A sheet-steel cover over a robot's elbow motors meets the cast housing on a slanting flat face, and this part is the cover's bolting edge. In that face, from the point where the housing's forearm axis crosses it, the M5 threads lie at (−44, 216), (60, 216), (166, 216), (291, 201), (292, 42), (292, −127), (200, −163), (0, −163), (−115, −153), (−115, 0) and (−115, 147) mm, and the outside of the cover's 2 mm wall lands on the part along (−108, 153), (−44, 206), (166, 206), (285, 155), (285, −156) and (−108, −156) mm. Motors and plugs must pass through when the cover comes off, in a shop full of coolant mist; 600 a year.

The edge has to be flat, weldable to 2 mm sheet and stiff between screws. A single ring, laser-cut from 3 mm DC01, does this without a bent flange on every side of the cover.

The opening follows the cover's wall a few millimetres inside its outer face. The whole thickness of the wall therefore stands on the rim for welding, and the way stays clear for the motors.

Outside, the ring reaches beyond the screws, to about 420 × 400 mm, with 8 mm corners. It has eleven 5.5 mm holes. Along the lower and side edges their centres are 7 mm from the wall, so an 8.5 mm screw head clears it by nearly 3 mm.

The ring is painted only after it is welded to the rest of the cover.

The model, in CadQuery:

```python
"""Cover rim."""

import math
import cadquery as cq

CLEAR = {3: 3.4, 4: 4.5, 5: 5.5, 6: 6.6, 8: 9, 10: 11, 12: 13.5, 16: 17.5}
SEAM_END = 106  # the cover parts along the seam as far as y = SEAM_END
RIM = 3


def on_seam(x, y):
    """Where a line along the forearm meets the cover's seam, in the seam's own coordinates."""
    return x, -y * math.sqrt(2)


SEAM_TAPS = [on_seam(*p) for p in [(-44, -153), (60, -152.5), (166, -152.5), (291, -142), (292, -30), (292, 90), (200, 115), (0, 115), (-115, 108), (-115, 0), (-115, -104)]]


def plate(points, radius):
    """A plate as thick as the rim, with rounded corners."""
    return (
        cq.Workplane("XY")
        .polyline([on_seam(*p) for p in points])
        .close()
        .extrude(RIM)
        .edges("|Z")
        .fillet(radius)
    )


RIM_OUTSIDE = [(-124, -117), (-50, -160), (300, -155), (298, 122), (-121, 122)]
RIM_INSIDE = [(-105, -106), (-43, -143), (165, -143), (282, -107), (282, SEAM_END), (-105, SEAM_END)]

holes = cq.Workplane("XY").pushPoints(SEAM_TAPS).circle(CLEAR[5] / 2).extrude(RIM)

result = plate(RIM_OUTSIDE, 8).cut(plate(RIM_INSIDE, 3)).cut(holes)
```
